- Joins the back edge of a column's thin, curved plastic cover to a flat metal sheet.
- Datum: front face of the sheet; the column's middle plane; the lowest screw.
- Three M4 screws come through the sheet, 48 mm left of the middle, at 0, 163 and 326 mm.
- The cover's inner face meets the sheet's plane about 75 mm from the middle at the lowest screw, and about 50 mm at the top one. It curves in both directions.
- Room: a steel post has its side 40 mm from the middle; stay clear of it.
- Load: 150 N pushed or pulled on the cover.
- The cover may show no screw here.
- Indoors, dry. 200 a year.

A visible screw is ruled out, so the rail is glued inside the cover and the sheet's screws pull on it from behind. Its outer side has to match a double curve over 350 mm. Printed in PA12 it takes that shape straight from the cover's surface, without a tool.

The rail is a strip 8 mm wide and 10 mm deep that follows the cover at 0.5 mm, the gap for an elastic glue. At each screw a boss 14 mm high reaches outward to within 0.1 mm of the cover, so the bosses set the glue's thickness during bonding. Where the cover comes close to the post, the rail is cut off 41.5 mm from the middle.

Each boss has a hole 5 mm wide and 8 mm deep for a threaded M4 insert. Shared evenly, the 150 N is 50 N a screw. Pulled forward, the cover also pries: at the lowest screw it sits about 27 mm outside the screw, and the boss bears on the sheet 6 mm inside it. That screw then carries 50 x 33 / 6 = 275 N. Over the insert's wall, 5 mm wide and 8 mm long, this is 2.2 MPa, about a tenth of what PA12 bears in shear.

The part in FreeCAD (millimetres):

```python
"""Left rail. x points forward, y to the left and z up. The sheet's front face is at x = -98, the column's middle plane at y = 0, and the lowest screw at z = 357.
The shells are the covers of the column's right and left halves. The right rail is drawn first, then mirrored."""

import math
import FreeCAD as App
import Part
from FreeCAD import Vector

SHELL = 3
DECK = 275
BACK_X, PANEL, KNEE, BEND_R, AXIS_R = -100, 2, 835, 250, 174  # the column is straight up to KNEE, then bends forward
FRAME_X = BACK_X + PANEL
COLUMN_ROWS = [(DECK - 15, -126, 124, 114, 3), (DECK, -124, 113, 112, 3), (330, -121, 86, 107, 3), (420, -118, 56, 104, 3), (530, -115, 32, 101, 3), (630, -111, 21, 97, 3),
               (730, -104, 27, 92, 3.2), (KNEE, -103, 51, 86, 3.5), (KNEE + 64, -103, 55, 83, 3.8), (KNEE + 140, -103, 56, 81, 4)]
BOND = 0.5  # elastic glue between shell and rail
SHELL_DRAFT = 3  # toward the seam between the column's shells
POST = (60, 80, 5)
RAIL_Y = 48
RAIL_Z = (345, 695)
HOLDER_HALF = 122


def polar(radius, angle):
    return radius * math.cos(math.radians(angle)), radius * math.sin(math.radians(angle))


def slab(x0, x1, y0, y1, z0, z1):
    return Part.makeBox(x1 - x0, y1 - y0, z1 - z0, Vector(x0, y0, z0))


def hole_body(at, d, depth):
    lead = 0.3  # starts clear of a curved face
    along = Vector(1, 0, 0)
    bore = Part.makeCylinder(d / 2, depth + lead, at - along * lead, along)
    return bore.fuse(Part.makeCone(d / 2, 0, 0.3 * d, at + along * depth, along))


def eased(rows, count):
    """Rows at even steps on smooth curves through the given ones; the first column measures the steps."""
    steps = [b[0] - a[0] for a, b in zip(rows, rows[1:])]
    rates = [[(v - u) / h for u, v in zip(a, b)] for a, b, h in zip(rows, rows[1:], steps)]
    slopes = [rates[0], *([2 * p * q / (p + q) if p * q > 0 else 0 for p, q in zip(a, b)] for a, b in zip(rates, rates[1:])), rates[-1]]
    starts, out = [row[0] - rows[0][0] for row in rows], []
    for i in range(count):
        s = i * starts[-1] / (count - 1)
        k = max(j for j in range(len(steps)) if starts[j] <= s)
        t, h = (s - starts[k]) / steps[k], steps[k]
        out.append([(1 + 2 * t) * (1 - t) ** 2 * a + t * (1 - t) ** 2 * h * p + t * t * (3 - 2 * t) * b + t * t * (t - 1) * h * q
                    for a, b, p, q in zip(rows[k], rows[k + 1], slopes[k], slopes[k + 1])])
    return out


def oval(u0, u1, v0, v1, fullness, count=32, first=0):
    """Points round a section: fullness 2 is an ellipse, 6 nearly square."""
    rim = [polar(1, first + 360 * k / count) for k in range(count)]
    sizes = [(abs(c) ** fullness + abs(s) ** fullness) ** (1 / fullness) for c, s in rim]
    return [((u0 + u1 + c / size * (u1 - u0)) / 2, (v0 + v1 + s / size * (v1 - v0)) / 2) for (c, s), size in zip(rim, sizes)]


def inset(rings, wall):
    """The rings moved inward by the wall, square to the skin; the first and last stay in their planes."""
    out = []
    for k, points in enumerate(rings):
        below, above, moved = rings[max(k - 1, 0)], rings[min(k + 1, len(rings) - 1)], []
        axis = (points[len(points) // 3] - points[0]).cross(points[2 * len(points) // 3] - points[0])
        axis.normalize()
        for i, point in enumerate(points):
            normal = (points[(i + 1) % len(points)] - points[i - 1]).cross(above[i] - below[i])
            normal.normalize()
            if k in (0, len(rings) - 1):
                tilt = normal.dot(axis)
                normal = (normal - axis * tilt) * (1 / (1 - tilt ** 2))
            moved.append(point - normal * wall)
        out.append(moved)
    return out


def lofted(rings):
    wires = []
    for points in rings:
        curve = Part.BSplineCurve()
        curve.interpolate(Points=points, PeriodicFlag=True, Parameters=[float(k) for k in range(len(points) + 1)])
        wires.append(Part.Wire([curve.toShape()]))
    return Part.makeLoft(wires, True, False, False, 8)


def column_plane(height):
    lean = math.degrees(max(height - KNEE, 0) / AXIS_R)
    radius = BACK_X + BEND_R
    bend = App.Placement(Vector(radius, 0, min(height, KNEE)), App.Rotation(Vector(0, 1, 0), lean))
    return bend * App.Placement(Vector(-radius, 0, 0), App.Rotation())


def column_skin(wall):
    """The right shell is cut from it; its draft runs on past the seam."""
    draft, rings = math.tan(math.radians(SHELL_DRAFT)), []
    for z, x0, x1, half, n in eased(COLUMN_ROWS, 25):
        plane = column_plane(z)
        rings.append([plane.multVec(Vector(x + draft * y * (2 * x - x0 - x1) / (x1 - x0), y, 0)) for x, y in oval(x0, x1, -half, half, n, 32, 90)])
    return lofted(inset(rings, wall))


RAIL_SCREWS = [Vector(FRAME_X, -RAIL_Y, z) for z in (RAIL_Z[0] + 12, sum(RAIL_Z) / 2, RAIL_Z[1] - 12)]


def make_right_rail():
    """Bonded inside the shell's back edge; the metal sheet is screwed to it"""
    rail = slab(FRAME_X, FRAME_X + 10, -HOLDER_HALF, -POST[1] / 2 - 1.5, *RAIL_Z)
    skin = column_skin(SHELL + BOND)
    rail = rail.cut(skin.translated(Vector(0, 8, 0))).common(skin)
    boss_skin = column_skin(SHELL + 0.1)
    bosses = [slab(at.x, at.x + 10, at.y - HOLDER_HALF, at.y + 6, at.z - 7, at.z + 7).common(boss_skin) for at in RAIL_SCREWS]  # the bosses also set the glue line
    rail = rail.fuse(bosses).removeSplitter()
    return rail.cut([hole_body(at, 5, 8) for at in RAIL_SCREWS]).removeSplitter()


result = make_right_rail().mirror(Vector(0, 0, 0), Vector(0, 1, 0))
Part.show(result)
```
